- Datum: pan axis, desk z = 0, lens toward +y.
- Turning body of a desk camera: carries the head at one side, hides its leads, shows three lights.
- Base below: top z 25.1, Ø54.5, 5° cone.
- Floor: disc Ø50.3, z 26.2 to 28; 1.7 mm tapping screws on radius 21 at 30, 150, 210, 330°, from posts ending at z 33.
- Tilt motor: axis along x at z 70.5; flange Ø18.8 on x −19.3, pilot Ø11.56; M1.6 screws on radius 7.7 at 90, 210, 330° from +y, dowel at 30°.
- Sensor board Ø19 at x −23.6, on two 1.7 mm tapping screws at y ±7.7, z 70.5.
- Lights: three, at x −6, 0 and 6, z 32.7, behind a foam mask with its front at y 21.2.
- Head: Ø26 face at x −16.6, sweep radius 25.2. Its lug, radii 10.3 to 11.55, 40° wide, centred rearward, must stop at ±90°.
- Covers: window 37 × 7 × 1 at z 32.7; end disc Ø21.6 × 1.4; side hatch 16.4 × 11 × 1 at z 49.
- Load: a hand's 50 N, down on the head's top at x 5, y −2, z 88, or forward on its back at x 5, y −20, z 68.
- 100,000 yearly.

Body, arm and hub are one moulding, so no joint weakens the arm. It is PC with 20% glass fibre, for stiffness under a load that hangs to one side. The arm is 19.8 mm wide and 9.7 mm deep at mid-width. Its strength at the hatch is to be tested.

The mould parts through both axes. One core, drawn downward, forms the dome's inside and the lead channel up the arm, which narrows upward by 0.7° a side. Slides form both ends of the hub and leave a 1.6 mm web that carries the motor.

The dome tops out at z 40.9 and clears the sweeping head by 4.4 mm. Its roof is 1.5 mm thick. The side is 2.1 mm, so that about 1 mm remains behind the recessed window.

The hub ends 0.3 mm from the head's face. Inside it, a 140° rib meets the 40° lug after (360 − 140 − 40)/2 = 90° each way. Four bosses take the floor's screws, and thin ribs keep the lights' colours apart.

The part in CadQuery (millimetres):

```python
"""Turntable shell."""

import math
import cadquery as cq

TILT_Z = 70.5  # height of the tilt axis
TILT_STOP = 90
BASE_R, SEAM_Z, TAPER = 29, 5, 5
WALL = 1.5
TABLE_Z, TABLE_TOP = 26.1, 40.9
TABLE_RIM_Z = 38.9  # where dome and cone would meet
TABLE_EDGE, TABLE_LOWER_EDGE = 2.5, 1.3
TABLE_WALL = 2.1
ARM_W, ARM_R, ARM_X = 19.8, 27.9, -18.2  # width, radius of the outer face about the pan axis, inner face
ARM_FOOT_Z, ARM_FOOT_R, ARM_KNEE_Z, ARM_FLARE_Z = 26.8, 4.5, 39, 57.5
ARM_EDGE, ARM_BLEND, HUB_BLEND = 1.2, 2.2, 2.4
HUB_X, HUB_END_X = -28.8, -16.9  # outer face and tilt seam
HUB_R, HUB_END_R, HUB_EDGE = 12.35, 13, 1.4
CAP_R, CAP_T = 10.8, 1.4
HUB_ROOM_R, HUB_MOTOR_R = 9.9, 11.95  # rooms on both sides of the hub's web
WINDOW_W, WINDOW_H, WINDOW_Z, WINDOW_CORNER, WINDOW_T = 37, 7, 32.7, 1.1, 1
TAPE = 0.05  # adhesive film under window and cap
HATCH_Z, HATCH_W, HATCH_H, HATCH_T = 49, 16.4, 11, 1  # cover in the arm's inner face
HOOK_Y = 7
HOOK_X = -22.6
PRISE_AT, PRISE_NOTCH = (-HATCH_W / 2, -HATCH_H / 2), (1.6, 2.9)  # a blade goes in sideways at this corner, behind the cover
CHANNEL_X, CHANNEL_R, CHANNEL_TOP = -20.8, 25.2, 63.5  # cable channel, at the hatch's height
GROOVE_W, GROOVE_R = 9, 26.4  # its deeper middle
THIN_BOARD_T = 0.8
WEB = 1.6  # of the hub, under the motor's flange
ENCODER_T = 1.5
LEAD_SLOT = 2.4
LEAD_ANGLE = 270
STATOR_SCREW_ANGLES = (90, 210, 330)
STATOR_DOWEL_ANGLE = 30
DOWEL_CLEAR = 2.1
TILT_SEAT, TILT_TUBE_D, TILT_PILOT_L, TILT_SCREW_R = -19.3, 11.6, 1, 7.7
TILT_WAVE_H, TILT_CLIP_T, TILT_CLIP_LAND = 0.15, 0.7, 0.55
TILT_CLIP_Z = -TILT_PILOT_L - TILT_WAVE_H - TILT_CLIP_T
TILT_SHOULDER = TILT_CLIP_Z - TILT_CLIP_LAND  # the encoder's magnet seats here
TILT_END = TILT_SHOULDER - ENCODER_T
TILT_SLOT_R = TILT_TUBE_D / 2 + 0.6 + LEAD_SLOT / 2
HALL_SEAT = TILT_END - 0.4
HALL_SCREW_R = 7.7
TILT_LUG = 40
TILT_LUG_R = (10.3, 11.55)
PLATE_TOP = 28
PLATE_R = 25.15
PLATE_BOSS_Z = 33
LIGHT_Y = 17.4
LIGHT_PITCH = 6
BAFFLE_T = 3
BAFFLE_HOLE = 3
M16_CLEAR = 1.8
TAPPING_PILOT = 1.35
MOULD_DRAFT = 0.7


def tan(degrees):
    return math.tan(math.radians(degrees))


def polar(radius, degrees):
    return radius * math.cos(math.radians(degrees)), radius * math.sin(math.radians(degrees))


def cone_r(z):
    """Outside radius of base and turntable at a height."""
    return BASE_R - (z - SEAM_Z) * tan(TAPER)


PLATE_SCREWS = [polar(21, a) for a in (30, 150, 210, 330)]
HALL_SCREWS = [(HALL_SCREW_R, 0), (-HALL_SCREW_R, 0)]
LIGHTS = [(k * LIGHT_PITCH, 0) for k in (-1, 0, 1)]
STATOR_SCREWS = [polar(TILT_SCREW_R, a) for a in STATOR_SCREW_ANGLES]
STATOR_DOWEL = polar(TILT_SCREW_R, STATOR_DOWEL_ANGLE)
TILT_PLANE = cq.Plane(origin=(TILT_SEAT, 0, TILT_Z), xDir=(0, 1, 0), normal=(1, 0, 0))
FORWARD = cq.Plane(origin=(0, 0, 0), xDir=(1, 0, 0), normal=(0, 1, 0))  # across the optical axis
HUB_SECTION = cq.Plane(origin=(0, 0, TILT_Z), xDir=(1, 0, 0), normal=(0, -1, 0))


def outline(*corners):
    """A closed outline; a third number rounds that corner."""
    points = [c[:2] for c in corners]
    sketch = cq.Sketch().polygon([*points, points[0]])
    for corner in (c for c in corners if len(c) == 3):
        nearest = cq.selectors.NearestToPointSelector((*corner[:2], 0))
        sketch = sketch.vertices(nearest).fillet(corner[2]).reset()
    return sketch


def rounded(width, height, radius):
    """A rectangle with round corners."""
    return cq.Sketch().rect(width, height).vertices().fillet(radius).reset()


def about_pan(section):
    """A half section turned about the pan axis."""
    return cq.Workplane("XZ").placeSketch(section).revolve(360, (0, 0, 0), (0, 1, 0))


def about_tilt(section):
    """A half section turned about the tilt axis."""
    return cq.Workplane(HUB_SECTION).placeSketch(section).revolve(360, (0, 0, 0), (1, 0, 0))


def sector(radii, middle, angle, plane):
    """Part of a ring, so many degrees wide."""
    inner, outer = radii
    start, end = middle - angle / 2, middle + angle / 2
    return (
        cq.Workplane(plane)
        .moveTo(*polar(inner, start))
        .threePointArc(polar(inner, middle), polar(inner, end))
        .lineTo(*polar(outer, end))
        .threePointArc(polar(outer, middle), polar(outer, start))
        .close()
    )


def pegs(places, root, tip, d, draft, plane="XY"):
    """Drafted round bosses or cored holes from root to tip, d across at the tip."""
    length = abs(tip - root)
    way = cq.Vector(0, 0, 1 if tip > root else -1)
    peg = cq.Solid.makeCone(d / 2 + length * tan(draft), d / 2, length, cq.Vector(0, 0, 0), way)
    return cq.Workplane(plane).workplane(offset=root).pushPoints(places).eachpoint(lambda loc: peg.moved(loc), True)


def holes(places, start, end, d, plane):
    """Plain cylinders between two levels of a plane."""
    return cq.Workplane(plane).workplane(offset=start).pushPoints(places).circle(d / 2).extrude(end - start)


def joint_between(part, first, second):
    """The edges along which two fused bodies meet."""
    shells = [body.shells().val() for body in (first, second)]

    def on_both(edge):
        middle = cq.Vertex.makeVertex(*edge.positionAt(0.5).toTuple())
        return all(middle.distance(shell) < 1e-3 for shell in shells)

    return part.edges().filter(on_both)


def dome_section(inset, bottom):
    """Half section of the turntable, or with an inset of the room inside it."""
    side, roof = (TABLE_WALL, WALL) if inset else (0, 0)
    top = TABLE_TOP - roof
    rim = (cone_r(TABLE_RIM_Z - roof) - side, TABLE_RIM_Z - roof)
    drop = top - rim[1]
    dome_r = (rim[0] ** 2 + drop**2) / (2 * drop)
    half = math.asin(rim[0] / dome_r) / 2
    wire = (
        cq.Workplane("XY")
        .moveTo(0, top)
        .lineTo(0, bottom)
        .lineTo(cone_r(bottom) - side, bottom)
        .lineTo(*rim)
        .threePointArc((dome_r * math.sin(half), top - dome_r * (1 - math.cos(half))), (0, top))
        .close()
        .val()
    )
    nearest = cq.selectors.NearestToPointSelector((*rim, 0))
    sketch = cq.Sketch().face(wire).vertices(nearest).fillet(1 if inset else TABLE_EDGE).reset()
    if not inset:
        sketch = sketch.vertices(">X").fillet(TABLE_LOWER_EDGE).reset()
    return sketch


def turntable_skin():
    """The outside of turntable, arm and hub as one solid."""
    half, overrun = ARM_W / 2, 5
    table = about_pan(dome_section(False, TABLE_Z))

    low = TABLE_Z - overrun
    side = (
        cq.Workplane("YZ", origin=(ARM_X, 0, 0))
        .moveTo(0, ARM_FOOT_Z)
        .lineTo(half, ARM_FOOT_Z)
        .lineTo(half, ARM_FLARE_Z)
        .tangentArcPoint((half + 1.6, TILT_Z - 4.5), relative=False)
        .lineTo(half + 1.6, TILT_Z - 2.5)
        .lineTo(0, TILT_Z - 2.5)
        .close()
        .extrude(-ARM_R)
        .mirror("XZ", union=True)
        .edges("|X")
        .edges("<Z")
        .fillet(ARM_FOOT_R)
    )
    arm = (
        about_pan(outline((0, low), (ARM_R + (ARM_KNEE_Z - low) * tan(TAPER), low), (ARM_R, ARM_KNEE_Z, 90), (ARM_R, TILT_Z), (0, TILT_Z)))
        .intersect(side)
        .faces()
        .filter(lambda f: abs(f.normalAt().x) < 0.01 and f.Center().z < TILT_Z - 4.5)
        .edges()
        .filter(lambda e: abs(e.tangentAt(0.5).x) < 0.9)
        .fillet(ARM_EDGE)
    )

    grow = (HUB_END_R - HUB_R) / (HUB_END_X - HUB_X)
    hub = about_tilt(outline((HUB_X, 0), (HUB_X, HUB_R, HUB_EDGE), (HUB_END_X + overrun, HUB_END_R + overrun * grow), (HUB_END_X + overrun, 0)))

    beyond_seam = cq.Workplane("YZ", origin=(HUB_END_X, 0, TILT_Z)).rect(60, 60).extrude(2 * overrun)
    skin = joint_between(arm.union(hub), arm, hub).fillet(HUB_BLEND)
    skin = skin.cut(beyond_seam).union(table)
    return joint_between(skin, arm, table).fillet(ARM_BLEND)


def channel_section(z):
    """The arm's cable channel; it narrows upward with the core's draft."""
    less = (z - HATCH_Z) * tan(MOULD_DRAFT)
    near, hook = CHANNEL_X - less, HOOK_X + 0.05 - less
    mouth, wide, groove = HOOK_Y + 0.05 - less, HOOK_Y + 0.8 - less, GROOVE_W / 2 - less
    between = (wide + groove) / 2

    def far(r, y):
        return -math.sqrt((r - less) ** 2 - y**2), y

    return (
        cq.Workplane("XY", origin=(0, 0, z))
        .moveTo(near, -mouth)
        .lineTo(near, mouth)
        .lineTo(hook, mouth)
        .lineTo(hook, wide)
        .lineTo(*far(CHANNEL_R, wide))
        .threePointArc(far(CHANNEL_R, between), far(CHANNEL_R, groove))
        .lineTo(*far(GROOVE_R, groove))
        .threePointArc(far(GROOVE_R, 0), far(GROOVE_R, -groove))
        .lineTo(*far(CHANNEL_R, -groove))
        .threePointArc(far(CHANNEL_R, -between), far(CHANNEL_R, -wide))
        .lineTo(hook, -wide)
        .lineTo(hook, -mouth)
        .close()
        .val()
    )


def turntable_room():
    """What the core forms from below: the room under the dome, the floor plate's rebate and the channel up the arm."""
    low = TABLE_Z - 1
    channel = cq.Solid.makeLoft([channel_section(low), channel_section(CHANNEL_TOP)], True)
    return (
        about_pan(dome_section(True, low))
        .union(pegs([(0, 0)], low, PLATE_TOP + 0.1, 2 * PLATE_R + 0.2, 1))
        .union(cq.Workplane(obj=channel))
    )


def hub_rooms():
    """The room behind the cap, and the room for the motor, on both sides of the web."""
    ledge, web = HUB_X + CAP_T + TAPE, TILT_SEAT - WEB
    outer = about_tilt(outline((HUB_X, 0), (HUB_X, CAP_R + 0.1), (ledge, CAP_R + 0.06), (ledge, HUB_ROOM_R), (web, HUB_ROOM_R - 0.1), (web, 0)))
    inner = pegs([(0, 0)], HUB_END_X - TILT_SEAT, 0, 2 * HUB_MOTOR_R - 0.1, 1, TILT_PLANE)
    return outer, inner


def hatch_opening():
    depth = CHANNEL_X - ARM_X - 0.5
    cover = (
        cq.Workplane("YZ", origin=(ARM_X, 0, HATCH_Z))
        .placeSketch(rounded(HATCH_W + 0.2, HATCH_H + 0.2, 1.1))
        .extrude(-HATCH_T)
    )
    passage = (
        cq.Workplane("YZ", origin=(ARM_X, 0, HATCH_Z))
        .placeSketch(rounded(2 * HOOK_Y + 0.3, HATCH_H - 2, 0.5))
        .extrude(depth, taper=MOULD_DRAFT)
    )
    # the ledge is cut away behind the cover's notch
    notch = (
        cq.Workplane("YZ", origin=(ARM_X, PRISE_AT[0] + PRISE_NOTCH[0], HATCH_Z + PRISE_AT[1] + PRISE_NOTCH[1] / 2))
        .placeSketch(rounded(2 * PRISE_NOTCH[0], PRISE_NOTCH[1], 1))
        .extrude(depth, taper=MOULD_DRAFT)
    )
    return cover.union(passage).union(notch)


def window_body(play, depth, proud):
    """The indicator window's outline, cut from a skin of the cone."""
    low, high = WINDOW_Z - WINDOW_H, WINDOW_Z + WINDOW_H
    skin = about_pan(outline((cone_r(low) - depth, low), (cone_r(low) + proud, low), (cone_r(high) + proud, high), (cone_r(high) - depth, high)))
    return (
        cq.Workplane("XZ", origin=(0, 0, WINDOW_Z))
        .placeSketch(rounded(WINDOW_W + 2 * play, WINDOW_H + 2 * play, WINDOW_CORNER + play))
        .extrude(-(BASE_R + proud))
        .intersect(skin)
    )


def light_holes():
    return pegs([(x, -WINDOW_Z) for x, _ in LIGHTS], BASE_R, LIGHT_Y + BAFFLE_T, BAFFLE_HOLE, 1, FORWARD)


def make_turntable_shell():
    outer_room, inner_room = hub_rooms()

    # bosses for the floor plate, and ribs between the lights
    room = turntable_room().cut(pegs(PLATE_SCREWS, TABLE_TOP, PLATE_BOSS_Z, 3.6, MOULD_DRAFT))
    rib_h = TABLE_TOP - PLATE_TOP
    grow = 2 * rib_h * tan(MOULD_DRAFT)
    light_rib = (
        cq.Workplane("XY", origin=(0, LIGHT_Y + THIN_BOARD_T + BAFFLE_T - 0.1 + 6 / 2, PLATE_TOP + 0.4))
        .rect(1, 6)
        .workplane(offset=rib_h)
        .rect(1 + grow, 6 + grow)
        .loft(ruled=True)
    )
    for k in range(len(LIGHTS) + 1):
        room = room.cut(light_rib.translate(((k - len(LIGHTS) / 2) * LIGHT_PITCH, 0, 0)))

    # two pads carry the Hall board
    pads = (
        cq.Workplane(TILT_PLANE)
        .workplane(offset=-WEB)
        .pushPoints([(HALL_SCREW_R + 2, 0), (-HALL_SCREW_R - 2, 0)])
        .slot2D(4 + 3.6, 3.6)
        .extrude(HALL_SEAT + WEB, taper=1)
    )
    sensor_room = outer_room.cut(pads)

    # a rib ends the groove that the head's lug runs in
    rib = sector((TILT_LUG_R[0], HUB_MOTOR_R + 0.5), 0, 360 - 2 * TILT_STOP - TILT_LUG, TILT_PLANE).extrude(HUB_END_X - TILT_SEAT - 0.1)
    motor_room = inner_room.cut(rib)

    # open to the pilot hole, which passes the plug
    lead_slot = (
        cq.Workplane(TILT_PLANE)
        .pushPoints([polar(TILT_SLOT_R / 2, LEAD_ANGLE)])
        .slot2D(TILT_SLOT_R + LEAD_SLOT, LEAD_SLOT, LEAD_ANGLE)
        .extrude(-(WEB + 0.2))
    )

    shell = turntable_skin()
    for tool in (room, sensor_room, motor_room, hatch_opening(), window_body(0.08, WINDOW_T + TAPE, 1), light_holes()):
        shell = shell.cut(tool)
    return (
        shell.cut(pegs(PLATE_SCREWS, PLATE_BOSS_Z, PLATE_BOSS_Z + 5.2, TAPPING_PILOT - 0.05, 0.5))
        .cut(holes([(0, 0)], -WEB, 0, TILT_TUBE_D + 0.04, TILT_PLANE))
        .cut(pegs([(0, 0)], 0, -0.3, TILT_TUBE_D + 0.04, 45, TILT_PLANE))
        .cut(holes(STATOR_SCREWS, -WEB, 0, M16_CLEAR, TILT_PLANE))
        .cut(holes([STATOR_DOWEL], -WEB, 0, DOWEL_CLEAR, TILT_PLANE))
        .cut(holes(HALL_SCREWS, HALL_SEAT, 0, TAPPING_PILOT, TILT_PLANE))
        .cut(lead_slot)
    )


result = make_turntable_shell()
```
